Holds three circuit boards behind and above a motor. Datum: the motor's rear face and shaft axis.

- Motor: 57 square; 25 mm pilot, 2.6 high; four M4 threads on a 35 square; gasket outside a 46 square, notched for the plug 16 wide and up to 24.8 above the axis; plug 9.7 wide, from 17.1 to 23.8 above the axis, standing 6 out behind.
- Control board: upright, 48 × 40, front face 8.2 behind; fixings at (±20.5, ±11).
- Power board: upright, 44.8 behind, from 19.6 below to 44.5 above the axis; 46 wide, but 39 from 23.2 up; enters from behind, onto four 35 mm standoffs whose M2.5 studs fix the control board to the housing.
- Connector board: flat, 58.8 × 44.6, underside 33.3 above, from 15.2 ahead to 43.6 behind; fixings 2.6 and 28 behind, ±18.5 across.
- Each side: a removable cable plate showing 43 × 24, centred 13.4 behind, bottom edge 33.1 above, 2 mm sealing cord on three edges.
- Lid on top, not reversible, and rear cover; both on M2.5 screws.
- Room: 65 wide, 19.4 ahead, 70 behind, 80 above.
- IP54; 100 g parcel drop; 10,000 a year.

Two boards enter from the rear and one from above, so the piece has two openings that meet inside. Zinc die casting makes that in one piece: the upper die half forms the connector box, and one slide forms the rear bay. The die parts level with the underside of the overhang, so this needs no slide of its own.

The front wall is 3 mm, with a bored 25 mm pilot hole and four 4.5 holes for screws driven from inside. Rails along the bay thicken its sides for the rear cover's threads. The connector board's posts lie too deep for a drill, so their holes are cored at about 2 mm and only tapped.

Each cable plate slides down a groove 2.1 wide and 2.5 deep. The groove flares by 4 degrees, so the cord rubs only over the last 10 mm. The box's corners are R8 in front and R5 behind, so a matching lid fits one way. The motor, rear and top faces are milled flat for sealing.

CAD program (build123d, mm):

```python
"""Housing. +x points ahead and z up; x = 0 is the motor's front face, 84 ahead of its rear face, and z = 0 lies 28.5 below the shaft axis."""

import math
from functools import cache
from build123d import *

FLANGE_W = 57
AXIS_Z = FLANGE_W / 2
FRONT_L, CORE_L, REAR_L = 8.6, 56, 19.4
CORE_FRONT_X = -FRONT_L
CORE_REAR_X = CORE_FRONT_X - CORE_L
MOTOR_REAR_X = CORE_REAR_X - REAR_L
STOCK = 0.4
LEAD_IN = 0.3
CORE_DRAFT = 2
PILOT_D = 25
JOINT_SQUARE = 35
JOINT_HOLE = 4.5
FRONT_X = MOTOR_REAR_X
REAR_X, NOSE_X = -131.4, -64.8
PARTING_Z, TOP_Z = 57.6, 85.6  # the die parts level with the underside of the nose
HOUSING_W, DRAFT, NOSE_R, FOOT_R = 57.4, 0.5, 3.4, 1
PARTING_STEP = 0.1  # the parting shows as a line along each side
STEP_X, STEP_Z, STEP = -73.8, 60, 0.15  # the nose's corner posts stand back a little
WINDOW_X, WINDOW_L, SILL_Z, WINDOW_R = -97.4, 43, 61.6, 2.5
SCREW_Y = 25.6
LID_SCREW_X = (-128.6, -68.2)
COVER_SCREW_Z = (2.8, 58)
WALL, INNER_DRAFT, BOX_R = 3, 0.7, (8, 5)  # front and rear corners differ, so that the lid's lip enters one way only
BOX_HALF, BOX_X, FLOOR_Z, THROAT_X = 23.1, (-128.4, -68), 59.4, -88.7
BAY_HALF, BAY_TOP, BAY_BACK_X = 25.2, 75.5, -123
RAIL_Y, RAIL_Z, FOOT_RAIL_Z = 21.6, 54, 6.8
SLOT_Y, SLOT_W, SLOT_DEPTH, SLOT_FLARE = 26.15, 2.1, 2.5, 4  # the groove that an insert slides in; it flares, so that the cord meets it only in the last 10
LEAD_WINDOW, WINDOW_AT = (16, 10), 19.8
POST_D, STANDOFF_BOSS_D, LUG_W, LUG_L, REST_D = 6.4, 6, 3.4, 6, 4
COVER_THREAD, BOARD_THREAD, POST_CORE = 7, 5.2, (2, 2.1, 6.2)  # the posts lie too deep for a drill, so their holes are cored: floor, mouth and depth
PCB_T = 1.6
STANDOFF_AT = (20.5, 11)
CONTROL_X = -93.8
CONNECTOR_Z = 61.8
POST_X, POST_Y, REST_AT = (-112, -86.6), 18.5, (-74, 16)
THREADS = {2.5: (0.45, 2.05), 3: (0.5, 2.5), 4: (0.7, 3.3)}
DRILL_POINT = 140
DOWN = (Align.CENTER, Align.CENTER, Align.MAX)


def lean(length, degrees):
    return length * math.tan(math.radians(degrees))


def grid(x, y):
    return [(x, y), (-x, y), (-x, -y), (x, -y)]


def drill_depth(thread, length):
    """Depth of the full diameter under a tapped hole."""
    return length + 2 * THREADS[thread][0]


JOINT_HOLES = grid(JOINT_SQUARE / 2, JOINT_SQUARE / 2)
STANDOFFS = grid(*STANDOFF_AT)
LID_SCREWS = [(x, side * SCREW_Y) for x in LID_SCREW_X for side in (-1, 1)]
COVER_SCREWS = [(side * SCREW_Y, z) for z in COVER_SCREW_Z for side in (-1, 1)]
POSTS = [(x, side * POST_Y) for x in POST_X for side in (-1, 1)]
RESTS = [(REST_AT[0], side * REST_AT[1]) for side in (-1, 1)]


def across(x):
    """The plane square to the shaft at x, with its origin on the axis."""
    return Plane((x, 0, AXIS_Z), x_dir=(0, 1, 0), z_dir=(1, 0, 0))


def backward(x, z=AXIS_Z):
    """The same plane facing the rear."""
    return Plane((x, 0, z), x_dir=(0, -1, 0), z_dir=(-1, 0, 0))


def turned(*points):
    """A body of revolution about z through (radius, z) points."""
    with BuildPart() as body:
        with BuildSketch(Plane.XZ):
            Polygon(*points, align=None)
        revolve(axis=Axis.Z)
    return body.part


@cache
def tapped_hole(thread, length):
    """A blind tapped hole down from z = 0, with its lead-in and drill point."""
    r, core, deep = thread / 2, THREADS[thread][1] / 2, drill_depth(thread, length)
    return turned((0, 0), (r + 0.2, 0), (r, -0.2), (r, -length), (core, -length), (core, -deep), (0, -deep - lean(core, 90 - DRILL_POINT / 2)))


def plan(x0, x1, half, front_r, rear_r=0.0):
    """A rectangle seen from above, with its corners rounded."""
    with BuildSketch() as outline:
        with Locations(((x0 + x1) / 2, 0)):
            Rectangle(x1 - x0, 2 * half)
        fillet(outline.vertices().group_by(Axis.X)[-1], front_r)
        if rear_r:
            fillet(outline.vertices().group_by(Axis.X)[0], rear_r)
    return outline.sketch


def box_outline(inset=0.0):
    """The top opening."""
    return plan(BOX_X[0] + inset, BOX_X[1] - inset, BOX_HALF - inset, BOX_R[0] - inset, BOX_R[1] - inset)


def bay_outline(inset=0.0, top=BAY_TOP):
    """The rear opening, (y, z). Rails along its sides take the cover's screws."""
    wide, narrow, low = BAY_HALF - inset, RAIL_Y - inset, WALL + inset
    side = [(narrow, low), (narrow, FOOT_RAIL_Z + inset), (wide, FOOT_RAIL_Z + inset), (wide, RAIL_Z - inset)]
    if top > RAIL_Z:
        side += [(narrow, RAIL_Z - inset), (narrow, top - inset)]
    with BuildSketch() as outline:
        Polygon(*side, *[(-y, z) for y, z in reversed(side)], align=None)
        fillet(outline.vertices(), 0.8)
    return outline.sketch


def window_outline(grow=0.0, top=TOP_Z, flare=DRAFT):
    """The side window, (x, z) from the middle of its sill; it widens upward."""
    half, high = WINDOW_L / 2 + grow, top - SILL_Z
    with BuildSketch() as outline:
        Polygon((-half, -grow), (half, -grow), (half + lean(high + grow, flare), high), (-half - lean(high + grow, flare), high), align=None)
        fillet(outline.vertices().group_by(Axis.Y)[0], WINDOW_R + grow)
    return outline.sketch


def wedge(grow, thickness, top):
    """The groove's outline as a plate that thickens upward by the draft; its origin is the middle of the sill."""
    foot, high = thickness / 2, top - SILL_Z
    head = foot + lean(high + SLOT_DEPTH, DRAFT)
    with BuildPart() as plate:
        with BuildSketch(Plane.XZ):
            add(window_outline(grow, top, SLOT_FLARE))
        extrude(amount=thickness, both=True)
        with BuildSketch(Plane.YZ):
            Polygon((-foot, -SLOT_DEPTH), (foot, -SLOT_DEPTH), (head, high), (-head, high), align=None)
        extrude(amount=WINDOW_L, both=True, mode=Mode.INTERSECT)
    return plate.part


@cache
def board_bay():
    """The room that the die's slide forms from the rear, with the pilot bore and the holes of the front wall."""
    mouth, wall = Plane.YZ.offset(REAR_X - STOCK), FRONT_X - WALL
    with BuildPart() as bay:
        with BuildSketch(mouth):
            add(bay_outline(top=RAIL_Z))
        extrude(amount=wall - REAR_X + STOCK, taper=INNER_DRAFT)
        with BuildSketch(mouth):
            add(bay_outline())
        extrude(amount=BAY_BACK_X - REAR_X + STOCK, taper=INNER_DRAFT)
        with BuildSketch(across(wall)):  # bosses for the control board
            with Locations(*STANDOFFS):
                Circle(STANDOFF_BOSS_D / 2)
        extrude(amount=CONTROL_X + PCB_T - wall, taper=CORE_DRAFT, mode=Mode.SUBTRACT)
        with Locations(backward(CONTROL_X + PCB_T)), Locations(*STANDOFFS):  # lead-ins for the standoffs
            Cone(0.4, 1.6, 1.2, align=DOWN)
        with BuildSketch(across(wall)):
            Circle(PILOT_D / 2 - LEAD_IN)
            with Locations((0, WINDOW_AT)):
                RectangleRounded(*LEAD_WINDOW, 3)
        extrude(amount=WALL + 1, taper=CORE_DRAFT)
    return bay.part


@cache
def connector_box():
    """The room that the upper half of the die forms, with the windows and their grooves."""
    top, low = TOP_Z + STOCK, RAIL_Z - 2
    with BuildPart() as box:
        with BuildSketch(Plane.XY.offset(top)):
            add(box_outline())
        extrude(amount=low - top, taper=INNER_DRAFT)
        with BuildSketch(Plane.XY.offset(low)):  # the floor over the motor
            with Locations((THROAT_X, 0)):
                Rectangle(NOSE_X - THROAT_X, HOUSING_W, align=(Align.MIN, Align.CENTER))
        extrude(amount=FLOOR_Z - low, taper=CORE_DRAFT, mode=Mode.SUBTRACT)
        with BuildSketch(Plane.XY.offset(low)):  # posts for the connector board, and rests under its front end
            with Locations(*POSTS):
                Circle(POST_D / 2)
            with Locations(*RESTS):
                Circle(REST_D / 2)
        extrude(amount=CONNECTOR_Z - low, taper=CORE_DRAFT, mode=Mode.SUBTRACT)
        with BuildSketch(Plane.XY.offset(low)):  # the rear posts hang on lugs
            with Locations((POST_X[0], POST_Y + LUG_L / 2), (POST_X[0], -POST_Y - LUG_L / 2)):
                Rectangle(LUG_W, LUG_L)
        extrude(amount=FLOOR_Z - low, taper=CORE_DRAFT, mode=Mode.SUBTRACT)
        with Locations(*[(x, y, CONNECTOR_Z) for x, y in POSTS]):
            Cone(POST_CORE[0] / 2, POST_CORE[1] / 2, POST_CORE[2], align=DOWN)
        for y in (-SLOT_Y, SLOT_Y):
            with BuildSketch(Plane.XZ.offset(y)):
                with Locations((WINDOW_X, SILL_Z)):
                    add(window_outline(top=top))
            extrude(amount=SLOT_Y - BOX_HALF + 1, both=True)
        with Locations((WINDOW_X, -SLOT_Y, SILL_Z), (WINDOW_X, SLOT_Y, SILL_Z)):
            add(wedge(SLOT_DEPTH, SLOT_W, top))
    return box.part


@cache
def housing_casting():
    parting, half, back = Plane.XY.offset(PARTING_Z), HOUSING_W / 2, REAR_X - 3
    with BuildPart() as casting:
        with BuildSketch(parting):
            with Locations((FRONT_X + 0.8, 0)):
                Rectangle(FRONT_X + 0.8 - back, HOUSING_W - 2 * PARTING_STEP, align=(Align.MAX, Align.CENTER))
        extrude(amount=-PARTING_Z, taper=DRAFT)
        fillet(casting.edges().filter_by(Axis.X).group_by(Axis.Z)[0], FOOT_R)
        with BuildSketch(parting):
            add(plan(back, NOSE_X, half, NOSE_R))
        extrude(amount=STEP_Z - PARTING_Z, taper=DRAFT)
        with BuildSketch(parting):
            add(plan(back, NOSE_X - STEP, half - STEP, NOSE_R - STEP))
            with Locations((STEP_X, 0)):
                Rectangle(STEP_X - back, HOUSING_W, align=(Align.MAX, Align.CENTER))
        extrude(amount=TOP_Z + STOCK - PARTING_Z, taper=DRAFT)
        split(bisect_by=Plane.YZ.offset(REAR_X - STOCK))
        add(board_bay(), mode=Mode.SUBTRACT)
        add(connector_box(), mode=Mode.SUBTRACT)
    return casting.part


with BuildPart() as housing:
    add(housing_casting())
    split(bisect_by=Plane.YZ.offset(REAR_X))
    split(bisect_by=Plane.XY.offset(TOP_Z), keep=Keep.BOTTOM)
    with Locations((FRONT_X, 0, PARTING_Z)):  # the motor's seat
        Box(2, 2 * HOUSING_W, 2 * PARTING_Z, align=(Align.MIN, Align.CENTER, Align.MAX), mode=Mode.SUBTRACT)
    with Locations(across(FRONT_X)):
        CounterSinkHole(PILOT_D / 2, PILOT_D / 2 + LEAD_IN, WALL + 1, 90)
        with Locations(*JOINT_HOLES):
            Hole(JOINT_HOLE / 2, WALL + 1)
        with Locations(*STANDOFFS):  # M2.5, through; they come out inside the gasket
            CounterSinkHole(2.5 / 2, 2.5 / 2 + 0.2, FRONT_X - CONTROL_X, 90)
    with Locations(backward(REAR_X, 0)):
        with Locations(*COVER_SCREWS):
            add(tapped_hole(2.5, COVER_THREAD), mode=Mode.SUBTRACT)
    with Locations(*[(x, y, TOP_Z) for x, y in LID_SCREWS]):
        add(tapped_hole(2.5, COVER_THREAD), mode=Mode.SUBTRACT)
    with Locations(*[(x, y, CONNECTOR_Z) for x, y in POSTS]):
        CounterSinkHole(2.5 / 2, 2.5 / 2 + 0.2, BOARD_THREAD, 90)

result = housing.part
```
